This part links two levelling rods at the elbow of a palletizing robot. It pivots on the elbow shaft and passes the pull of one rod to the other.

Datum: the pivot axis and the rods' mid-plane. X is ahead, Y up, Z away from the arm.

- Rod pins, 20 mm, at X 146, Y 186 and X -295, Y 130. Their clamped length needs faces at Z 18 and Z 52.
- Two taper bearings 40 × 68 × 19, outer rings 14.5 wide, backed at Z 33 and Z 54.
- Shaft seal 68 × 80 × 8 at Z 3 to 11. The shaft ends at Z 83, under a cap with four M4 screws on an 80 mm circle.
- A conduit holder with one M6 screw at X -84, Y 157, seated at Z 51.
- Stop impact: 8.5 kN in the front rod, about 7.5 kN in the rear one.
- It rides on the arm, so mass counts.
- Dust and oil mist; 200 a year.

Three distant bores joined by a light frame, 200 times a year, suit a sand casting in aluminium A356. Machining from plate would turn most of the metal into chips.

Seen from the side, the frame is a triangle, so rod forces run mainly along its bars; the rods' offset also bends it out of its plane, as worked out below. The two spokes from the hub are about 28 mm thick and narrow from 36 to 30 mm. A 26 mm thick bar joins the pin lugs, and a short middle spoke props it. Radii of 36 mm lead the main bars into hub and lugs, where a sharp corner would start a crack.

The hub is 94 mm across. Both bearing seats are bored 67.96 mm for a press fit, and the 61 mm bore between them leaves the two shoulders. The far seat opens into the 80 mm seal bore.

The lugs are 34 mm wide. At 8.5 kN the pin presses on its bore with 8,500 / (20 × 34) = 12.5 MPa on average. The rod pulls 35 mm beside the lug's middle, which raises this to 12.5 × (1 + 6 × 35 / 34) = 90 MPa at the edge. The same offset bends the frame. If the front spoke took it all at its narrow end, where draft and rounded edges leave a section modulus of about 3,500 mm³, that would be 8,500 × 35 / 3,500 = 85 MPa. A356 yields at about 85 MPa as cast and 165 MPa in temper T6, so the casting must be heat-treated to T6. The far bearing seat and both pin bores are cut in one set-up, which keeps them parallel.

CAD program (build123d, mm):

```python
"""Triangle plate. Z 116 here is the brief's Z 0, the rods' mid-plane; the far side looks toward the arm."""

import math
from functools import cache
from typing import NamedTuple
from build123d import *

REAR = (-295, 130)  # rear rod's pin, from the pivot axis
TOP = (146, 186)  # front rod's pin, from the pivot axis
ROD_Z = 116  # plane of both rods
DRAFT, STOCK = 1.5, 3  # usual on the castings: degrees, and millimetres left for machining
PITCH = {3: 0.5, 4: 0.7, 5: 0.8, 6: 1, 8: 1.25, 10: 1.5, 12: 1.75, 16: 2, 20: 2.5}
TIGHT = 0.04
CUT = Mode.SUBTRACT


def polar(r, angle, about=(0, 0)):
    return about[0] + r * math.cos(math.radians(angle)), about[1] + r * math.sin(math.radians(angle))


def ring(pcd, count, start=0, about=(0, 0)):
    return tuple(polar(pcd / 2, start + 360 * k / count, about) for k in range(count))


FLIP = Rot(180, 0, 0)


def belt_ways(rounds):
    """The angle at which a belt that runs anticlockwise round circles (x, y, r) leaves each of them."""
    return [math.degrees(math.atan2(b[1] - a[1], b[0] - a[0]) - math.acos((a[2] - b[2]) / math.dist(a[:2], b[:2]))) for a, b in zip(rounds, rounds[1:] + rounds[:1])]


def belt(*rounds):
    """A face whose outline runs anticlockwise round circles (x, y, r); a negative r is a hollow corner."""
    pairs, ways = zip(rounds, rounds[1:] + rounds[:1]), belt_ways(rounds)
    edges = []
    for k, (a, b) in enumerate(pairs):
        if a[2]:
            turn = (ways[k] - ways[k - 1]) % 360 if a[2] > 0 else -((ways[k - 1] - ways[k]) % 360)
            edges.append(Edge.make_three_point_arc(*(polar(a[2], ways[k - 1] + turn * f, a) for f in (0, 0.5, 1))))
        edges.append(Edge.make_line(polar(a[2], ways[k], a), polar(b[2], ways[k], b)))
    return Face(Wire(edges))


def slab(rounds, z0, z1, mid, edge=0, draft=DRAFT):
    """The outline round these circles from z0 to z1, with draft to both sides of the parting at mid and rounded outer edges."""
    with BuildPart() as body:
        for z in (z0, z1):
            if z != mid:
                face = Pos(0, 0, mid) * belt(*rounds)
                extrude(face if z > mid else -face, abs(z - mid), taper=draft)
                if edge:
                    fillet(body.edges().group_by(Axis.Z)[-1 if z > mid else 0], edge)
    return body.part


def turned(*profile):
    """A solid about Z through the points (r, z); a third number rounds that corner."""
    with BuildPart() as body:
        with BuildSketch(Plane.XZ) as half:
            with BuildLine():
                Polyline(*(p[:2] for p in profile), close=True)
            make_face()
            for r, z, corner in (p for p in profile if len(p) > 2 and p[2]):
                fillet(half.vertices().sort_by_distance((r, z))[0], corner)
        revolve(axis=Axis.Z)
    return body.part


def drum(r, z0, z1, mid, edge=0, at=(0, 0), draft=DRAFT):
    """A round boss with draft to both sides of the parting."""
    side = [(r - abs(z - mid) * math.tan(math.radians(draft)), z, edge * (z != mid)) for z in sorted({z0, mid, z1})]
    return Pos(*at) * turned((0, z0), *side, (0, z1))


class Seat(NamedTuple):
    """A bore in steps (diameter, depth) with its lead-in, and the diameter that is faced round it. Z of 'at' points out of the metal."""
    at: Location
    steps: tuple = ()
    face: float = 0
    lead: float = 1

    def room(self):
        points = [(0, 4 * STOCK), (self.face / 2, 4 * STOCK), (self.face / 2, 0)] if self.face else [(0, 0)]
        z = 0
        for k, (d, depth) in enumerate(self.steps):
            points += [(d / 2 + self.lead, 0), (d / 2, -self.lead)] if k == 0 and self.lead else [(d / 2, z)]
            points.append((d / 2, z := -depth))
        return [self.at * turned(*points, (0, z))]


class Holes(NamedTuple):
    """Equal holes in one face: drilled, tapped (drawn at the thread's size, then the core hole) or reamed; sink is a counterbore or, with no depth, a countersink."""
    at: Location
    spots: tuple
    d: float
    depth: float
    kind: str = "drill"
    sink: tuple = ()
    pitch: float = 0

    def lead(self):
        return self.pitch or PITCH[self.d]

    def room(self):
        r, points = self.d / 2, [(0, 0), (self.d / 2, 0)]
        if len(self.sink) == 2:
            points = [(0, STOCK + 1), (self.sink[0] / 2, STOCK + 1), (self.sink[0] / 2, -self.sink[1]), (r, -self.sink[1])]
        elif self.sink:
            points = [(0, 0), (self.sink[0] / 2, 0), (r, r - self.sink[0] / 2)]
        points.append((r, -self.depth))
        if self.kind == "tap":
            points += [(r - self.lead() / 2, -self.depth), (r - self.lead() / 2, -self.depth - 2 * self.lead())]
        hole = turned(*points, (0, points[-1][1]))
        return [self.at * Pos(*spot) * hole for spot in self.spots]


def cut(*features):
    """Takes these features out of the piece that is being built."""
    for feature in features:
        if not isinstance(feature, Holes):
            add(feature.room(), mode=CUT)
    if holes := [hole for feature in features if isinstance(feature, Holes) for hole in feature.room()]:
        add(holes, mode=CUT)


def facing(z, x=0, y=0):
    return Pos(x, y, z)


def under(z, x=0, y=0):
    """A face that looks toward -Z; its own Y runs the other way."""
    return Pos(x, y, z) * FLIP


def mirrored(spots):
    return tuple((x, -y) for x, y in spots)


CENTRE = ((0, 0),)
LUG_R, LUG_W, PIN_D = 31, 34, 20
PLATE_Z = ROD_Z + 18  # far face of its lugs
PLATE_MID = PLATE_Z + LUG_W / 2
HUB_R, HUB_Z0, HUB_Z1, HUB_SEAT0, HUB_SEAT1 = 47, 118, 200, 149, 170
HUB_SEAL_D, HUB_SEAL_OD = 68, 80  # the seal's lip passes over the far cone and its rollers
SPOKE_W, SPOKE_T, SPOKE_BLEND = 28, 28, 36
MIDDLE_SPOKE = (-26, REAR[1] + (TOP[1] - REAR[1]) * (-26 - REAR[0]) / (TOP[0] - REAR[0]))
PLATE_HOLDER = (-84, REAR[1] + (TOP[1] - REAR[1]) * (-84 - REAR[0]) / (TOP[0] - REAR[0]))
HUB_CAP_SPOTS = ring(80, 4, 45)
PLATE_HUB_FAR = Seat(under(HUB_Z0), ((HUB_SEAL_OD, 9), (HUB_SEAL_D + 4, 12), (68 - TIGHT, HUB_SEAT0 - HUB_Z0), (61, HUB_SEAT1 - HUB_Z0 + STOCK + 1)), 2 * HUB_R + 8)
PLATE_HUB_NEAR = Seat(facing(HUB_Z1), ((68 - TIGHT, HUB_Z1 - HUB_SEAT1),), 2 * HUB_R + 8)
PLATE_LUGS_FAR = [Seat(under(PLATE_Z, *pin), (), 2 * LUG_R + 10) for pin in (TOP, REAR)]
PLATE_LUGS_NEAR = [Seat(facing(PLATE_Z + LUG_W, *pin), (), 2 * LUG_R + 10) for pin in (TOP, REAR)]
PLATE_BORES = Holes(under(PLATE_Z), mirrored((TOP, REAR)), PIN_D, LUG_W + STOCK, "ream", (PIN_D + 1.6,))
PLATE_CAP_SCREWS = Holes(facing(HUB_Z1), HUB_CAP_SPOTS, 4, 10, "tap")
PLATE_HOLDER_PAD = Seat(facing(PLATE_MID + SPOKE_T / 2 + 2, *PLATE_HOLDER), (), 36)
PLATE_HOLDER_SCREW = Holes(PLATE_HOLDER_PAD.at, CENTRE, 6, 13, "tap")


def spoke(a, b, ends, halves):
    """The outline of a spoke from a to b, with these half widths, that blends into a round of these radii at each end."""
    length, at = math.dist(a, b), Pos(*a) * Rot(0, 0, math.degrees(math.atan2(b[1] - a[1], b[0] - a[0])))
    (x0, y0), (x1, y1) = ((math.sqrt((r + SPOKE_BLEND) ** 2 - (half + SPOKE_BLEND) ** 2) + 2, half + SPOKE_BLEND) for r, half in zip(ends, halves))
    rounds = (0, 0, ends[0]), (x0, -y0, -SPOKE_BLEND), (length - x1, -y1, -SPOKE_BLEND), (length, 0, ends[1]), (length - x1, y1, -SPOKE_BLEND), (x0, y0, -SPOKE_BLEND)
    return tuple((*tuple((at * Pos(x, y)).position)[:2], r) for x, y, r in rounds)


@cache
def plate_body():
    half, hub, eye = SPOKE_W / 2, HUB_R - 4, LUG_R - 3
    spokes = [(spoke((0, 0), pin, (hub - slim, eye - slim), (half + 4, half + 1)), slim) for pin, slim in ((TOP, 0), (REAR, 0.5))]
    spokes += [(spoke(REAR, TOP, (eye - 1, eye - 1), (half - 0.5, half - 0.5)), 1), (spoke((0, 0), MIDDLE_SPOKE, (hub - 2, half - 1.5), (half + 1, half - 2)), 3)]
    bar = Pos(*MIDDLE_SPOKE) * Rot(0, 0, math.degrees(math.atan2(TOP[1] - REAR[1], TOP[0] - REAR[0])))
    with BuildPart() as body:
        for rounds, slim in spokes:
            add(slab(rounds, PLATE_MID - SPOKE_T / 2 + slim, PLATE_MID + SPOKE_T / 2 - slim, PLATE_MID, 5, 4))
        blend = (0, -44, 9), (34, -38, -22), (38, -3, 9), (-38, -3, 9), (-34, -38, -22)  # of the middle spoke into the top bar
        add(bar * slab(blend, PLATE_MID - SPOKE_T / 2 + 4, PLATE_MID + SPOKE_T / 2 - 4, PLATE_MID, 5, 4))
        add(drum(HUB_R, HUB_Z0 - STOCK, HUB_Z1 + STOCK, PLATE_MID))
        for pin in (TOP, REAR):
            add(drum(LUG_R + 1, PLATE_Z - STOCK, PLATE_Z + LUG_W + STOCK, PLATE_MID, 0, pin, 3))
        add(drum(12, PLATE_MID, PLATE_HOLDER_PAD.at.position.Z + 2, PLATE_MID, 0, PLATE_HOLDER, 3))
    return body.part


with BuildPart() as plate:
    add(plate_body())
    cut(PLATE_HUB_FAR, PLATE_HUB_NEAR, *PLATE_LUGS_FAR, *PLATE_LUGS_NEAR, PLATE_BORES, PLATE_CAP_SCREWS, PLATE_HOLDER_PAD, PLATE_HOLDER_SCREW)

result = plate.part
```
